A 12 kV breaker pole needs an insulating housing in two halves, from one mould, round an interrupter 102 mm across and 150 long; neighbouring poles stand 185 away, and 9,000 halves are needed a year. From seam and pole axis, each half lets a live 40 x 15 arm out to the rear at height 170, takes an insulating sleeve over it (90 across, two M6 at 174 ± 26, face 105.5 behind), and holds a 96 wide terminal that presses outward at 177.5 with up to 2,700 N, its M8 screws 66 behind the axis at ±10 and ±37. Two M10 bolts at height 210, ±34, draw it against a steel wall 144 in front; a 46 mm rod must pass along the axis, a hood needs an M6 thread 55 in front of it, and cooling air must rise through.

Epoxy insulates and can be cast round threads. Pressure gelation suits 9,000 a year, with 0.75° of draft and walls of 5 to 6 mm. The part as drawn misses that in two places at the rear: beside the sleeve's boss, 43 to either side of the axis and just under the bulkhead, the cut for the neck leaves only 0.5 mm of epoxy between the live terminal's room and the outside. Before the mould is made, the slope below the neck must be raised by 10 mm, from heights 158 to 176 to heights 168 to 186, which leaves 6 mm.

One mould serves both halves because the seam's ears are handed: M6 inserts on one side, clearance holes on the other. Turned over, each insert faces a hole. A rebate 0.8 deep in the seam takes half a gasket.

The terminal's 2,700 N meets a 12 mm bulkhead. Two ribs, 6 to 7 thick and 19 high, lead it into the side walls, and gussets lead it into the feet, where M10 inserts take the wall bolts.

A 50 mm bore clears the rod by 2 mm all round. Two 30 mm vents let air rise, and a window opens over the two inner M8 screws. At 150 wide, the housing leaves 35 to its neighbour.

Seven brass inserts are cast in, since threads cut in epoxy would crumble. The hood's insert is 16 long in a 12 mm bulkhead, which alone would leave its closed end 4 mm bare on the seam's side. A boss there, 20 across and 9 deep, covers it with 5 mm of epoxy.

The part in CadQuery (millimetres):

```python
"""Pole shell."""

from math import atan2, radians, tan
import cadquery as cq

FRONT = (1, 0, 0)
REAR = (-1, 0, 0)
UP = (0, 0, 1)
DOWN = (0, 0, -1)
SIDES = (-1, 1)
CLEAR = {3: 3.4, 4: 4.5, 5: 5.5, 6: 6.6, 8: 9, 10: 11, 12: 13.5}  # ISO 273, medium
WASHER_M6 = (6.4, 12, 1.6)
INSERT = {6: (10, 16), 10: (16, 26)}  # outside, length
DRAFT = 1
RIB = 6
CASE_BACK = 144
SHELL_HIGH = 234
SHELL_DRAFT = 0.75
SHELL_END, SHELL_FLAT, SHELL_HALF, SHELL_FRONT_HALF, SHELL_REAR_HALF, SHELL_NECK = 106, 80, 75, 49, 26, 88
SHELL_WALL = 6
EAR_END, EAR_HIGH, EAR_ROOT = 108, 32, 48
EAR_BOLT, EAR_SEAT, EAR_PILOT = (99, 66), 20, 2
SEAM_EDGE = 1
SEAM_LAND = 2
SEAM_REBATE = 0.8
FOOT_Y, FOOT_WIDE, FOOT_H = 34, 28, (159, 224)
FOOT_BOLT_H = 210
ARM_H = 170
ARM_WIDE = 40
ARM_T = 15
TERMINAL_BOLT_X = -66
ARM_BOLTS, TERMINAL_BOLTS = ([(TERMINAL_BOLT_X, s * y) for s in SIDES] for y in (10, 37))
BOSS_D, BOSS_X = 86, -105.5
SLEEVE_H = 174
SLEEVE_SCREW = 26
CAP_SCREW_X = 55
CAP_BOSS_D, CAP_BOSS_HIGH = 20, 9
BULKHEAD = (ARM_H + ARM_T / 2, ARM_H + ARM_T / 2 + 12)
BULKHEAD_BORE, VENTS, VENT_D = 50, [(55, -36), (55, 36)], 30
BULKHEAD_RIB_X = 35
BULKHEAD_RIB_H = 19
TERMINAL_REAR = -82


def on_z(z):
    return cq.Workplane("XY", origin=(0, 0, z))


def through(corners, half):
    """A prism through corners (x, z), reaching half to each side of y = 0."""
    return cq.Workplane("XZ", origin=(0, half, 0)).polyline(corners).close().extrude(2 * half)


def waist(shaft_d, neck_d, middle, wide):
    """The corners of a groove in a turned profile; the epoxy keys into it."""
    slope = (shaft_d - neck_d) / 2
    return [(shaft_d / 2, middle - wide / 2 - slope), (neck_d / 2, middle - wide / 2), (neck_d / 2, middle + wide / 2), (shaft_d / 2, middle + wide / 2 + slope)]


def cone(d, length, way, point, draft=DRAFT):
    """A boss or core that narrows along way."""
    return cq.Solid.makeCone(d / 2, d / 2 - length * tan(radians(draft)), length, cq.Vector(*point), cq.Vector(*way))


def both(half):
    return -half, half


def mirrored(half):
    """Corners on the side v > 0, and their twins."""
    return [(u, -v) for u, v in half] + half[::-1]


def shell_plan(inset, rear=SHELL_END):
    """The shell's eight-sided plan, inset from its outside at the seam and cut off at the rear."""
    slope = (SHELL_HALF - SHELL_REAR_HALF) / (SHELL_END - SHELL_FLAT)
    rear_mitre, front_mitre = tan(atan2(slope, 1) / 2), tan(radians(22.5))
    flat, end = SHELL_FLAT - inset * rear_mitre, rear - inset
    return mirrored([(-end, SHELL_HALF - inset - (end - flat) * slope), (-flat, SHELL_HALF - inset),
                     (SHELL_FLAT - inset * front_mitre, SHELL_HALF - inset), (SHELL_END - inset, SHELL_FRONT_HALF - inset * front_mitre)])


def insert_places():
    """Where a shell's M6 inserts lie: two in the seam, two for the sleeve, one for the cap."""
    return ([((x, -EAR_BOLT[1], -EAR_PILOT), DOWN) for x in both(EAR_BOLT[0])]
            + [((BOSS_X, 0, SLEEVE_H + h), REAR) for h in both(SLEEVE_SCREW)] + [((CAP_SCREW_X, 0, BULKHEAD[1]), UP)])


def foot_places():
    return [((CASE_BACK, y, FOOT_BOLT_H), FRONT) for y in both(FOOT_Y)]


def screw_window():
    """The bulkhead's opening over the arm's two screws, facing the seam."""
    return (
        on_z(BULKHEAD[1])
        .center(ARM_BOLTS[0][0], 0)
        .rect(23 - 2 * 10, 43 - 2 * 10)
        .offset2D(10)
        .extrude(BULKHEAD[0] - BULKHEAD[1], taper=DRAFT)
    )


def make_pole_shell():
    """Half a pole housing, with z = 0 at the seam. The lower half is the same moulding turned over."""
    lean = SHELL_HIGH * tan(radians(SHELL_DRAFT))
    foot = (
        cq.Workplane("YZ", origin=(SHELL_END - 10, 0, sum(FOOT_H) / 2))
        .rect(FOOT_WIDE, FOOT_H[1] - FOOT_H[0])
        .extrude(CASE_BACK - SHELL_END + 10, taper=SHELL_DRAFT)
        .edges()
        .fillet(3)
    )

    shell = on_z(0).rect(2 * EAR_END, 2 * SHELL_HALF).extrude(EAR_ROOT, taper=SHELL_DRAFT)
    for s in SIDES:
        shoulder = [(s * SHELL_FLAT, EAR_ROOT), (s * EAR_END, EAR_HIGH), (s * EAR_END, EAR_ROOT)]
        shell = shell.cut(through(shoulder, SHELL_HALF))
    shell = shell.union(on_z(0).polyline(shell_plan(0)).close().extrude(SHELL_HIGH, taper=SHELL_DRAFT))
    neck = [(-SHELL_END, SLEEVE_H - 16), (-SHELL_NECK, SLEEVE_H + 2), (-SHELL_NECK, SHELL_HIGH), (-SHELL_END, SHELL_HIGH)]
    slope = [(SHELL_FLAT, SHELL_HIGH), (SHELL_END, FOOT_H[1]), (SHELL_END, SHELL_HIGH)]  # the rim runs down into the feet
    for corner in (neck, slope):
        shell = shell.cut(through(corner, SHELL_HALF))
    shell = shell.faces("<Z").edges().chamfer(SEAM_EDGE)
    for y in both(FOOT_Y):
        shell = shell.union(foot.translate((0, y, 0)))

    # a room from each end, and the bulkhead between them
    shell = shell.cut(on_z(0).polyline(shell_plan(SHELL_WALL)).close().extrude(BULKHEAD[0], taper=SHELL_DRAFT))
    shell = shell.cut(
        on_z(SHELL_HIGH)
        .polyline(shell_plan(lean + 5, SHELL_NECK + lean))
        .close()
        .extrude(BULKHEAD[1] - SHELL_HIGH, taper=SHELL_DRAFT)
    )
    shell = shell.union(cq.Workplane(obj=cone(BOSS_D, TERMINAL_REAR - 2 - BOSS_X, FRONT, (BOSS_X, 0, SLEEVE_H), -SHELL_DRAFT)))
    # a boss under the bulkhead, rooted 1 deep in it, covers the closed end of the cap's insert
    shell = shell.union(cq.Workplane(obj=cone(CAP_BOSS_D, CAP_BOSS_HIGH + 1, UP, (CAP_SCREW_X, 0, BULKHEAD[0] - CAP_BOSS_HIGH), -SHELL_DRAFT)))

    # ribs lead the contact force from the bulkhead into the walls, and gussets into the feet
    rib_top = BULKHEAD[1] + BULKHEAD_RIB_H
    for x in both(BULKHEAD_RIB_X):
        rib = [(x - RIB / 2 - 0.5, BULKHEAD[1]), (x + RIB / 2 + 0.5, BULKHEAD[1]), (x + RIB / 2, rib_top), (x - RIB / 2, rib_top)]
        shell = shell.union(through(rib, SHELL_HALF - SHELL_WALL).edges("|Y").edges(">Z").fillet(2))
    gusset = [(74, BULKHEAD[1]), (SHELL_END - SHELL_WALL, BULKHEAD[1]), (SHELL_END - SHELL_WALL, FOOT_H[1])]
    for y in both(FOOT_Y):
        web = on_z(BULKHEAD[1]).center(SHELL_END / 2, y).rect(SHELL_END, RIB + 1).extrude(FOOT_H[1] - BULKHEAD[1], taper=DRAFT)
        shell = shell.union(web.intersect(through(gusset, SHELL_HALF)))

    shell = shell.cut(on_z(0).polyline(shell_plan(SEAM_LAND)).close().extrude(SEAM_REBATE, taper=5 * DRAFT))  # for the gasket
    shell = shell.cut(
        on_z(BULKHEAD[0])
        .center((BOSS_X + TERMINAL_REAR) / 2, 0)
        .rect(TERMINAL_REAR - BOSS_X, ARM_WIDE + 0.6)
        .extrude(-ARM_T - 0.4)
    )
    shell = shell.cut(
        on_z(BULKHEAD[0])
        .circle(BULKHEAD_BORE / 2)
        .pushPoints(TERMINAL_BOLTS)
        .circle(CLEAR[8] / 2)
        .extrude(BULKHEAD[1] - BULKHEAD[0])
    )
    for point in VENTS:
        shell = shell.cut(cq.Workplane(obj=cone(VENT_D, BULKHEAD[1] - BULKHEAD[0], DOWN, (*point, BULKHEAD[1]))))
    shell = shell.cut(screw_window())

    for d, start, depth in ((CLEAR[6], 0, EAR_SEAT), (WASHER_M6[1] + 0.5, EAR_SEAT, EAR_ROOT), (INSERT[6][0] + 0.2, 0, EAR_PILOT + 0.5)):
        shell = shell.cut(on_z(start).pushPoints([(x, EAR_BOLT[1]) for x in both(EAR_BOLT[0])]).circle(d / 2).extrude(depth))
    for size, places in ((6, insert_places()), (10, foot_places())):
        for point, way in places:
            shell = shell.cut(make_insert(size, cq.Plane(origin=point, normal=way)))
    return shell


def make_insert(d, place):
    """Blind brass insert for casting in; z = 0 at its mouth."""
    outside, length = INSERT[d]
    body = (
        cq.Workplane("XZ")
        .polyline([(0, -length), (outside / 2, -length), *waist(outside, outside - 1.6, -length / 2, 3), (outside / 2, 0), (0, 0)])
        .close()
        .revolve(360, (0, 0, 0), (0, 1, 0))
        .faces("<Z")
        .edges("%CIRCLE")
        .fillet(1.5)
    )
    return cq.Workplane(obj=body.val().moved(cq.Location(place)))


result = make_pole_shell()
```
